- A round trim piece for the forearms of a white toy robot, one on each side of each arm. It hides a hole and part of the seam between the forearm's two halves.
- Needed: 400,000 a year.
- Seat: a round pad, 22.6 mm across, that falls 0.3 mm from its middle to its edge, with the seam running through its middle.
- Hole at the pad's centre: 3.1 mm, shared by both halves, with 5.6 mm free behind the pad's face.
- It sits at the widest point of the arm, so it meets walls, floors and hands first. No sharp edges, and nothing a child can get a nail under.
- It carries no load beyond knocks, and should look like a joint.

A trim piece made in this number should be one simple shot, so it is a plain body of revolution in ABS, like the shell it sits on. The mould parts at its rim and needs no slides.

The disc is 21.2 mm across, which leaves an even 0.7 mm border on the pad and covers the seam between. Its edge rises almost straight for 1 mm, then slopes in to 17.6 mm at the top, 3.2 mm up, so a knock glances off. A shallow dish with a small raised pip in the middle suggests a pivot.

Behind it a 3 mm peg, 3.2 mm long with a chamfered tip, centres the disc in the hole and stays within the free depth. Cement on the flat back holds it and fills the gap of up to 0.3 mm under the edge.

CAD program (CadQuery, mm):

```python
"""Elbow disc."""

import cadquery as cq

PEG = 3

# (radius, z) points
profile = [
    (0, -3.2),
    (PEG / 2 - 0.3, -3.2),
    (PEG / 2, -2.8),
    (PEG / 2, 0.02),
    (10.6, 0.02),
    (10.5, 1),
    (8.8, 3.2),
    (7.2, 3.2),
    (6.8, 2.5),
    (1.8, 2.7),
    (1.5, 3.15),
    (0, 3.2),
]

result = cq.Workplane("YZ").polyline(profile).close().revolve(360, (0, 0), (0, 1))
```
